This tube carries the sliding handlebar post of an exercise bike and ties the fork to the main frame. 3,000 are needed a year.

Sizes are taken down from its open mouth.
- Two half bushes, together 57 x 27 outside, line it for 110 mm. Each hooks in by a 7 mm nub on a wide side, 9 mm down.
- A pull pin with an M16 nose enters through the middle of the front, 37 mm down, in a boss welded there.
- At its lowest setting the post's end is 207 mm down. A welded plate below stops it, with a 5 mm drain hole in its middle.
- The frame's diagonal, 60 x 30, lands on the rear face 112 mm down. Fork arms 25 high land on both sides, 148 mm down.
- Worst load at the mouth: 140 N·m forwards together with 86 N·m sideways.
- Sweat runs down the post. The tube leans back 16.5°.

The bushes fix the inside at 57 x 27, so a 1.5 mm wall makes this standard 60 x 30 tube, the same section as the diagonal that meets it. S235 is enough. The weakest section is at the pin hole, where 140 N·m forwards gives about 47 MPa and 86 N·m sideways about 31: 78 MPa together.

The length is 209, which leaves 2 mm between the post's lowest setting and the stop plate. Both ends are sawn square, so the bush flanges sit flat on the mouth and the plate closes the bottom but for its drain hole.

Three holes are drilled in a jig. A 17 mm hole in the front passes the M16 nose, and two of 7.2 in the sides catch the nubs with 0.2 to spare. The tube is powder coated after welding.

Sweat that passes the bushes doesn't all drain. The tube leans back, so behind a hole in the plate's middle it stands almost 8 mm up the rear wall, on steel that the powder hardly reaches. The plate's designer is therefore asked to move the hole 22 mm to the rear. Its edge is then 4 mm from that wall, which leaves about 1 mm of sweat. The plate must be welded on with its hole to the rear; the tube itself needs no change for it.

CAD program (FreeCAD, mm):

```python
"""Head tube. z runs up its axis: the open mouth is at z = 755 and the stop plate at z = 546. The front faces +x."""

import FreeCAD as App
import Part
from FreeCAD import Vector

MAIN = (60, 30)
TUBE_WALL, POST_WALL, TUBE_CORNER = 1.5, 2, 2.5
HEAD_BOTTOM = 546
HEAD_TOP = 755
NUB_DOWN = 9
NUB_D = 7
BUSH_NOTCH = 17
PIN_DOWN = 37


def rounded_bar(length, width, corner):
    bar = Part.makeBox(
        length, width, HEAD_TOP - HEAD_BOTTOM, Vector(-length / 2, -width / 2, HEAD_BOTTOM)
    )
    upright = [e for e in bar.Edges if e.BoundBox.ZLength > 1]
    return bar.makeFillet(corner, upright)


tube = rounded_bar(MAIN[0], MAIN[1], TUBE_CORNER).cut(
    rounded_bar(MAIN[0] - 2 * TUBE_WALL, MAIN[1] - 2 * TUBE_WALL, TUBE_CORNER - TUBE_WALL)
)

front_hole = Part.makeCylinder(
    BUSH_NOTCH / 2,
    POST_WALL + 0.5,
    Vector(MAIN[0] / 2, 0, HEAD_TOP - PIN_DOWN),
    Vector(-1, 0, 0),
)

nub_holes = Part.makeCylinder(
    (NUB_D + 0.2) / 2,
    2 * MAIN[1],
    Vector(0, -MAIN[1], HEAD_TOP - NUB_DOWN),
    Vector(0, 1, 0),
)

result = tube.cut(front_hole).cut(nub_holes)
Part.show(result)
```
